This part hangs a pneumatic gripper's core from its wrist flange and distributes air at up to 8 bar; we need 600 a year. From the centre of the core's top, z up, the core has M4x35 screws at ±(12,8.5), 2.5 mm dowels at ±(9,-9) and air ports at x ±12.3, while the flange rests at z 37 with a 20x13 mm spigot, a 4 mm dowel at x 20 and radial M4x25 screws at z 29.6, at -35 and 145 degrees. Air arrives at x -29.6, z 32.5, between M3 screws at y ±6.6, with five wires at z 26.4 that turn down at x -18.8, y -7.8; two valves face ±x (supply z 11, exhaust 7, work 3), and it also holds an M5 silencer, a control board (M2.5 at x,z 7,9.8 and -7,2.5), a lamp board (M2.5 at ±10.5,±16.3) and M3 posts at y ±22.4, the last two below z 20, inside a 64.9 mm sleeve.

The part must be structure and manifold at once, so it is one piece of 6061: turned, milled from both ends, cross-drilled in a jig and anodised.

The upper 17 mm is a disc of 64.4 mm, which clears the sleeve and takes spigot and radial screws. Below it a 34 × 24 mm column, 20 mm high, gives flat faces for the valves, silencer and control board, and leaves the disc's underside free for lamp board and posts.

Two 2 mm drillings straight through the column, at z 11 and 7, serve both valves. Short 1.6 mm holes at z 3 meet risers to the core. Supply air drops through one 2.8 mm hole, whose top is reamed for a pressed 3 mm ball. Seats 0.8 mm deep squeeze 1 mm O-rings by 20%.

The radial holes are tapped only over their inner 10 mm, behind a 4.2 mm clearance bore. The core screws' heads sink 8 mm, below the flange.

The part in CadQuery (millimetres):

```python
"""Carrier. Origin at the centre of the core's top, z up; CARRIER_Z, FLANGE_Z, LOCK_Z, AIR_Z and CONTROL_Z are heights above the fingertips."""

from math import atan2, cos, degrees, hypot, radians, sin, tan
import cadquery as cq

CARRIER_Z = 88  # top of the core
FLANGE_Z = 125
R = 35
POST_Y = 22.4
LOCK_Z = 117.6
LOCK_ANGLES = (-35, 145)
OUTLET_X = -29.6
AIR_Z, AIR_D = 120.5, 2
OUTLET_SCREW_Y = 6.6
DISC_D = 64.4  # flange and carrier
SPIGOT_D = 20
SPIGOT_L = 13
LOCK_BORE, LOCK_THREAD = 4.2, 10  # the radial holes are tapped behind a clearance bore
CLOCK_X = 20
CLOCK_D = 4
CLOCK_PROUD = 4
CARRIER_H, DISC_Z = FLANGE_Z - CARRIER_Z, 20
COLUMN_X, COLUMN_Y, COLUMN_R = 34, 24, 3
PORT_SUPPLY, PORT_EXHAUST, PORT_WORK = 11, 7, 3  # valve ports 1, 3 and 2
PORT_D, RISER_D = 1.6, 2.5
SUPPLY_X, SUPPLY_D, BALL_D, BALL_SEAT = -13.5, 2.8, 3, 2.97  # the ball is pressed into a reamed seat
SEAT_D, SEAT_DEPTH = 5, 0.8  # for O-rings 3 x 1
SILENCER_X = 6
CORE_SINK = 8
WIRE_DROP, WIRE_SLOT_W, WIRE_SLOT_H = (-20.5, -8), 7, 8.5
VALVE_SCREWS = ((3.3, 4), (-3.3, -4))  # across and up from port 3
PORT_X = 12.3
CORE_SCREWS, CORE_PINS = ((12, 8.5), (-12, -8.5)), ((9, -9), (-9, 9))
CORE_PIN_D, CORE_PIN_IN, DOWEL_L = 2.5, 4, 10
CONTROL_Z = 87.3
CONTROL_HOLES = ((7, 10.5), (-7, 3.2))
LED_HOLES = ((10.5, 16.3), (-10.5, 16.3), (-10.5, -16.3), (10.5, -16.3))
PITCH = {1.6: 0.35, 2.5: 0.45, 3: 0.5, 4: 0.7, 5: 0.8, 6: 1}
CLEAR = {1.6: 1.8, 2.5: 2.9, 3: 3.4, 4: 4.5, 6: 6.6}
SINK = {3: 6, 4: 7.5, 6: 11}
LEAD_IN = 0.3
PRESS = 0.02
TAP_DEPTH = {"finger": 5.8, "pad": 5.3, "rod": 6.4, "insert": 5.1, "core": 7.1, "post": 7, "board": 4.7, "valve": 3.6, "outlet": 7.9, "M5": 5.2}
UP, DOWN = (0, 0, 1), (0, 0, -1)
SIDES = (1, -1)


def slope(angle):
    return tan(radians(angle))


def polar(radius, angle):
    return radius * cos(radians(angle)), radius * sin(radians(angle))


def facing(at, normal):
    """The mouth of a hole, or the seat of a screw, on a face with this outward normal."""
    return cq.Location(cq.Plane(at, normal=normal))


def pilot(size):
    return round(size - PITCH[size], 2)


def pilot_depth(size, depth):
    return round(depth + 1.6 * PITCH[size], 2)


def flat_hole(d, depth):
    return cq.Workplane("XY").circle(d / 2).extrude(-depth)


def drilled(d, depth):
    """A blind hole with the point of a 118 degree drill."""
    tip = depth + d / 2 / slope(59)
    profile = [(0, 0), (d / 2, 0), (d / 2, -depth), (0, -tip)]
    return cq.Workplane("XZ").polyline(profile).close().revolve(360, (0, 0), (0, 1))


def lead_in(d, size=LEAD_IN):
    profile = [(0, 0), (d / 2 + size, 0), (d / 2, -size), (0, -size)]
    return cq.Workplane("XZ").polyline(profile).close().revolve(360, (0, 0), (0, 1))


def tapped(size, depth):
    return drilled(pilot(size), pilot_depth(size, depth)).union(flat_hole(size, depth))


def dowel_hole(d, depth):
    return drilled(round(d - 0.2, 1), depth + 0.6).union(flat_hole(d, depth)).union(lead_in(d))


def cut_holes(body, hole, places):
    """Cut the same hole at each of the places."""
    for place in places:
        body = body.cut(cq.Workplane(obj=hole.val().moved(place)))
    return body


RISER_H, SUPPLY_DEPTH = PORT_WORK + 0.6, CARRIER_H - PORT_SUPPLY
WIRE_SLOT = ((OUTLET_X + 0.6, 0), WIRE_DROP)

air = AIR_Z - CARRIER_Z
carrier = (
    cq.Workplane("XY", origin=(0, 0, DISC_Z))
    .circle(DISC_D / 2)
    .extrude(CARRIER_H - DISC_Z)
    .edges("%CIRCLE")
    .chamfer(0.5)
)
outlet_flat = cq.Workplane("XY", origin=(OUTLET_X - R, 0, 0)).box(R, DISC_D, CARRIER_H, centered=(False, True, False))
column = (
    cq.Workplane("XY")
    .box(COLUMN_X, COLUMN_Y, DISC_Z, centered=(True, True, False))
    .edges("|Z")
    .fillet(COLUMN_R)
)
(x0, y0), (x1, y1) = WIRE_SLOT
wire_slot = (  # way for the five wires
    cq.Workplane("XY", origin=((x0 + x1) / 2, (y0 + y1) / 2, DISC_Z))
    .slot2D(hypot(x1 - x0, y1 - y0) + WIRE_SLOT_W, WIRE_SLOT_W, degrees(atan2(y1 - y0, x1 - x0)))
    .extrude(WIRE_SLOT_H)
)
carrier = carrier.cut(outlet_flat).union(column).cut(wire_slot)

# from above
top = [facing((0, 0, CARRIER_H), UP)]
carrier = cut_holes(carrier, flat_hole(SPIGOT_D, SPIGOT_L + 0.5), top)
carrier = cut_holes(carrier, lead_in(SPIGOT_D, 0.6), top)
screws = [facing((*p, CARRIER_H), UP) for p in CORE_SCREWS]
carrier = cut_holes(carrier, flat_hole(CLEAR[4], CARRIER_H), screws)
carrier = cut_holes(carrier, flat_hole(SINK[4], CORE_SINK), screws)
clock = [facing((CLOCK_X, 0, CARRIER_H), UP)]
carrier = cut_holes(carrier, dowel_hole(CLOCK_D - PRESS, DOWEL_L - CLOCK_PROUD + 1), clock)
supply = [facing((SUPPLY_X, 0, CARRIER_H), UP)]
carrier = cut_holes(carrier, drilled(SUPPLY_D, SUPPLY_DEPTH), supply)
carrier = cut_holes(carrier, flat_hole(BALL_SEAT, BALL_D), supply)
carrier = cut_holes(carrier, lead_in(BALL_SEAT), supply)

# from below
risers = [facing((s * PORT_X, 0, 0), DOWN) for s in SIDES]
carrier = cut_holes(carrier, drilled(RISER_D, RISER_H), risers)
carrier = cut_holes(carrier, flat_hole(SEAT_D, SEAT_DEPTH), risers)
pins = [facing((*p, 0), DOWN) for p in CORE_PINS]
carrier = cut_holes(carrier, dowel_hole(CORE_PIN_D - PRESS, DOWEL_L - CORE_PIN_IN + 1), pins)
posts = [facing((0, s * POST_Y, DISC_Z), DOWN) for s in SIDES]
carrier = cut_holes(carrier, tapped(3, TAP_DEPTH["post"]), posts)
leds = [facing((*p, DISC_Z), DOWN) for p in LED_HOLES]
carrier = cut_holes(carrier, tapped(2.5, TAP_DEPTH["board"]), leds)

for s in SIDES:  # the two valve faces
    ports = [facing((s * COLUMN_X / 2, 0, z), (s, 0, 0)) for z in (PORT_SUPPLY, PORT_EXHAUST)]
    carrier = cut_holes(carrier, flat_hole(AIR_D, COLUMN_X / 2), ports)
    work = [facing((s * COLUMN_X / 2, 0, PORT_WORK), (s, 0, 0))]
    carrier = cut_holes(carrier, flat_hole(PORT_D, COLUMN_X / 2 - PORT_X), work)
    screws = [facing((s * COLUMN_X / 2, s * y, PORT_EXHAUST + z), (s, 0, 0)) for y, z in VALVE_SCREWS]
    carrier = cut_holes(carrier, tapped(1.6, TAP_DEPTH["valve"]), screws)
silencer = [facing((SILENCER_X, COLUMN_Y / 2, PORT_EXHAUST), (0, 1, 0))]
carrier = cut_holes(carrier, tapped(5, TAP_DEPTH["M5"]), silencer)
carrier = cut_holes(carrier, drilled(AIR_D, COLUMN_Y / 2), silencer)
control = [facing((x, -COLUMN_Y / 2, CONTROL_Z - CARRIER_Z + z), (0, -1, 0)) for x, z in CONTROL_HOLES]
carrier = cut_holes(carrier, tapped(2.5, TAP_DEPTH["board"]), control)

# the flat where air and wires arrive
inlet = [facing((OUTLET_X, 0, air), (-1, 0, 0))]
carrier = cut_holes(carrier, flat_hole(AIR_D, SUPPLY_X - OUTLET_X), inlet)
screws = [facing((OUTLET_X, s * OUTLET_SCREW_Y, air), (-1, 0, 0)) for s in SIDES]
carrier = cut_holes(carrier, tapped(3, TAP_DEPTH["outlet"]), screws)
locks = [facing((*polar(DISC_D / 2, a), LOCK_Z - CARRIER_Z), (*polar(1, a), 0)) for a in LOCK_ANGLES]
carrier = cut_holes(carrier, flat_hole(4, DISC_D / 2), locks)
carrier = cut_holes(carrier, drilled(LOCK_BORE, (DISC_D - SPIGOT_D) / 2 - LOCK_THREAD), locks)

result = carrier
```
